Needed: the rear closure of a small aircraft's body, 5,000 a year. The body is two flat plates, 28 mm apart, and air that has cooled the electronics must leave here. Measure x sideways and y toward the tail from the body's centre, and heights from the lower plate.

- The plates' edge runs from about y = 119 at the arm clamps in to (±34, 117), cuts across to (±27, 124), and goes straight back to (±27, 156).
- The clamps are 18 × 28 mm, centred at (±86, 100.5), with their arms pointing 30° back from sideways.
- Round posts, 5 mm across, join the plates at (±21.5, 150.5).
- A fibre port, 8 mm across, sticks out through the tail at x = 0, its axis 5 mm up. Its housing stands on the lower plate, 30 mm wide and 10 mm high, and ends at y = 153. Both are already in place when this part goes on from above.
- No load beyond handling. It flies in drizzle and sun.

One moulding in glass-filled nylon can follow the whole tail, from clamp to clamp, without joints. Two eyes slip over the posts and the plates hold it top and bottom, so it needs no screws of its own. The wall is 1.7 mm at the top and about 1.1 mm at the foot, from the draft.

The port is there first, so its opening is a notch, open at the bottom: 10 mm wide at the foot, 10 mm high and rounded over the top. The wall can then drop straight down over it.

Air leaves through six upright slots, 20 × 4.5 mm, three on each side in the faces at y = 116. Together they open about 510 mm². They all face straight back, so a single slide in the mould forms them. They are open to rain, which I accept for the airflow.

The model, in CadQuery:

```python
"""Tail wall."""

import math

import cadquery as cq

CORE_DRAFT, SHUT_DRAFT = 0.6, 4  # the wall and its slots; the notch, where steel shuts on steel
MOULD_PLAY = 0.2
CORNER_R = 0.8
MOTOR_X, MOTOR_Y = 215, 175
SWEEP = 30
ROOT = 140  # motor axis to the root clamp's face
GAP = 28
TAIL_X, TAIL_Y = 27, 156
TAIL_EDGE = [(62, 117), (34, 117), (TAIL_X, 124), (TAIL_X, TAIL_Y)]
WALL_T, WALL_INSET, WALL_R = 1.7, 0.8, 4  # at the top, from where the draft thins the wall
EYE_D = 8.8
EYE_BORE = 5.3
TAIL_POST = (21.5, 150.5)
OUTLET, OUTLET_X, OUTLET_PITCH = (20, 4.5), 47, 7
CLAMP_L = 18
CLAMP_W = 28
CLAMP_R = 3
SKIRT_Y = CLAMP_W / 2 + MOULD_PLAY + WALL_T  # the walls run on over the clamp's sides
FIBRE = (30, 32, 10)
FIBRE_PORT_D = 8


def both(*points):
    """Each point on the left and on the right."""
    return [(side * p[0], *p[1:]) for p in points for side in (1, -1)]


def closed(half):
    """A symmetric outline from its left half."""
    return [*half, *[(-x, y) for x, y in reversed(half)], half[0]]


def clamp_spot(x, y):
    """A point given from the middle of the rear left root clamp."""
    arm = cq.Location((MOTOR_X, MOTOR_Y, 0), (0, 0, 1), SWEEP)
    place = arm * cq.Location((-ROOT - CLAMP_L / 2 + x, y, 0))
    return place.toTuple()[0][:2]


POSTS = both(TAIL_POST)


def drafted(outline, angle=CORE_DRAFT):
    """The outline, extruded down from the top with draft: it narrows on its way, or widens if the angle is negative."""
    return cq.Workplane("XY", origin=(0, 0, GAP)).placeSketch(outline).extrude(-GAP, taper=angle)


def plain_wall():
    """The stretch of wall round the tail, from root clamp to root clamp."""
    side = SKIRT_Y + WALL_INSET
    round_clamp = [clamp_spot(CLAMP_L, -side), clamp_spot(CLAMP_L, side), clamp_spot(-CLAMP_L / 2, side)]
    edge = (
        cq.Sketch()
        .polygon(closed([*round_clamp, *TAIL_EDGE]))
        .vertices()
        .fillet(WALL_R)
        .reset()
        .wires()
        .val()
    )
    room = (
        cq.Sketch()
        .face(edge.offset2D(-WALL_INSET - WALL_T - CORNER_R)[0])
        .push(POSTS)
        .circle(EYE_D / 2 + CORNER_R, mode="s")
        .reset()
        .wires()
        .val()
        .offset2D(CORNER_R)[0]
    )

    start, end, reach = CLAMP_L / 2 - CLAMP_R, CLAMP_L * 3 / 2 - CLAMP_R, 1.5 * SKIRT_Y
    clamp_end = [
        clamp_spot(start, -reach),
        clamp_spot(end, -reach),
        clamp_spot(end, reach),
        clamp_spot(start, reach),
    ]
    clamp = drafted(cq.Sketch().polygon([*clamp_end, clamp_end[0]]), -CORE_DRAFT)

    body = (
        drafted(cq.Sketch().face(edge.offset2D(-WALL_INSET)[0]))
        .cut(drafted(cq.Sketch().face(room), -CORE_DRAFT))
        .cut(clamp)
        .cut(clamp.mirror("YZ"))
        .solids(">Y")
    )
    bore_r = EYE_BORE / 2
    foot_r = bore_r + GAP * math.tan(math.radians(CORE_DRAFT))
    for x, y in POSTS:
        bore = cq.Solid.makeCone(foot_r, bore_r, GAP, cq.Vector(x, y, 0), cq.Vector(0, 0, 1))
        body = body.cut(cq.Workplane(obj=bore))
    return body


def air_outlets(reach=WALL_T):
    """The cooling air leaves here."""
    inside = TAIL_EDGE[0][1] - WALL_INSET - WALL_T
    xs = [side * OUTLET_X + i * OUTLET_PITCH for side in (1, -1) for i in (-1, 0, 1)]
    return (
        cq.Workplane("ZX", origin=(0, inside, 0))
        .pushPoints([(GAP / 2, x) for x in xs])
        .slot2D(*OUTLET)
        .extrude(reach, taper=-CORE_DRAFT)
    )


# for the fibre port
foot = FIBRE_PORT_D / 2 + 1
head = foot - FIBRE[2] * math.tan(math.radians(SHUT_DRAFT))
notch = (
    cq.Workplane("XZ", origin=(0, TAIL_Y, 0))
    .polyline([(-foot, 0), (foot, 0), (head, FIBRE[2]), (-head, FIBRE[2])])
    .close()
    .extrude(WALL_INSET + WALL_T)
    .edges("|Y")
    .edges(">Z")
    .fillet(FIBRE_PORT_D / 2)
)

result = plain_wall().cut(notch).cut(air_outlets())
```
